Design the clockwise propeller (seen from above) for a long-range quadcopter: 190.5 mm across, with hover time ahead of speed.

It sits on a flat seat 13.5 mm across, over an M5 stud that stands 15.8 mm above the seat. A flanged lock nut, 6.3 mm high with a 9.6 mm flange, clamps it and has to engage fully. The next rotor's axis is 199 mm away.

Each rotor lifts 4.4 N in hover and about 19 N at 19,000 rpm, its top speed under load. Air is at -10 to 40 C, and blades do hit grass and twigs. Count on 6,000 a year of this hand.

Hover comes first, so I take three blades with a low pitch of 76.2 mm. Inside about 29 mm radius the blade angle is held at 22.5 degrees, because full pitch close to the hub would stand taller than the hub itself. The hub is 7.5 mm high, which leaves 2 mm of stud above the nut.

PC is tough enough for twigs, and injection moulding repeats the shape. Seen from above, the blade is 16.5 mm wide at its widest. The trailing edge stays 0.3 to 0.4 mm thick over the outer blade and the rear of the section is full, so that the melt reaches the edge.

At 19,000 rpm some 2 g of blade at 43 mm mean radius pulls 340 N. The root, 10.2 x 3.8 mm, takes that at about 11 MPa; thrust adds roughly 25 in bending, against a yield near 60. A 1.5 mm fillet eases the root. Small cores from below thin the hub.

CAD program (build123d, mm):

```python
"""Propeller CW."""

import math
from functools import cache
from build123d import *

ON = (Align.CENTER, Align.CENTER, Align.MIN)
DRAFT = 1
PROP_D, PROP_PITCH, ROOT_ANGLE, BLADES = 190.5, 76.2, 22.5, 3
PROP_HUB_D, PROP_HUB_H, PROP_HUB_R, ROOT_R, PROP_BORE = 13.6, 7.5, 0.6, 1.5, 5.1  # bore for the M5 shaft
BLADE = [(3.5, 5.3, -5.3, 4.3, 1.3), (8, 5.1, -5.1, 3.8, 1), (13, 5.8, -5.6, 3.2, 0.8), (20, 6.9, -6.5, 2.5, 0.6), (28, 7.6, -7.7, 2.1, 0.5), (37, 7.7, -8.8, 1.9, 0.4),
         (48, 7.2, -8.3, 1.7, 0.4), (60, 6.3, -7.2, 1.55, 0.3), (72, 5.4, -6.2, 1.45, 0.3), (84, 4.4, -5.2, 1.4, 0.3), (90, 3.6, -4.7, 1.35, 0.3), (PROP_D / 2, -0.5, -4.2, 1.2, 0.3)]
AEROFOIL = [(0.02, 0.3, 0.2), (0.1, 0.6, 0.26), (0.3, 0.76, 0.24), (0.55, 0.72, 0.21), (0.8, 0.54, 0.17), (0.93, 0.3, 0.1), (1, 0, 0)]
BLADE_Z = 3.9
HUB_CORES = (4.7, 1.8, 4)  # radius, diameter and depth of two cores at each blade
GATE_WELL = (2, 0.6)  # diameter and depth of three dimples, one of which sinks the gate below the seat


def tan(degrees):
    return math.tan(math.radians(degrees))


def chord(row):
    """The trailing and the leading end of a blade's chord, as (y, z); the blade lies along x and turns anticlockwise."""
    radius, lead, trail, thick, _ = row
    rise = (lead - trail) * min(PROP_PITCH / (2 * math.pi * radius), tan(ROOT_ANGLE))
    middle = BLADE_Z - thick / 5
    return Vector(trail, middle - rise / 2), Vector(lead, middle + rise / 2)


def aerofoil(row):
    """A cambered section with a round nose and a thin tail."""
    (trail, lead), (thick, tail) = chord(row), row[3:]
    point = lambda share, rise, way: lead + (trail - lead) * share + Vector(0, way * (rise * (thick - 0.3 * tail) + share * tail / 2))
    points = [*[point(share, above, 1) for share, above, _ in AEROFOIL[::-1]], lead, *[point(share, below, -1) for share, _, below in AEROFOIL]]
    steps = [math.sqrt(share) for share, _, _ in AEROFOIL]
    skin = Edge.make_spline(points, parameters=[*[1 - s for s in steps[::-1]], 1, *[1 + s for s in steps]])
    return Plane.YZ.offset(row[0]) * Face(Wire([skin, Edge.make_line(points[-1], points[0])]))


@cache
def make_propeller_ccw():
    hub = lambda z: PROP_HUB_D / 2 - z * tan(DRAFT)
    with BuildPart() as blade:
        loft([aerofoil(row) for row in BLADE])
    radius, diameter, depth = HUB_CORES
    with BuildPart() as propeller:
        with Locations(Pos(0, 0, -PROP_HUB_H) * Rot(0, 0, 180 / BLADES)):
            Cone(hub(-PROP_HUB_H), hub(2 * PROP_HUB_H), 3 * PROP_HUB_H, align=ON)
        with PolarLocations(0, BLADES):
            add(blade.part)
        fillet([e for e in propeller.faces().filter_by(GeomType.CONE).edges() if e.geom_type == GeomType.BSPLINE], ROOT_R)
        Cylinder(PROP_D, PROP_HUB_H, align=ON, mode=Mode.INTERSECT)
        fillet(propeller.faces().filter_by(GeomType.PLANE).sort_by(Axis.Z)[-1].edges(), PROP_HUB_R)
        Cone(PROP_BORE / 2 + PROP_HUB_H * tan(0.6), PROP_BORE / 2, PROP_HUB_H, align=ON, mode=Mode.SUBTRACT)
        with PolarLocations(radius, BLADES, 180):
            Cylinder(GATE_WELL[0] / 2, GATE_WELL[1], align=ON, mode=Mode.SUBTRACT)
        with PolarLocations(radius, 2 * BLADES, 90 / BLADES):
            Cone(diameter / 2, diameter / 2 - depth * tan(DRAFT), depth, align=ON, mode=Mode.SUBTRACT)
    return propeller.part


result = mirror(make_propeller_ccw(), Plane.XZ)
```
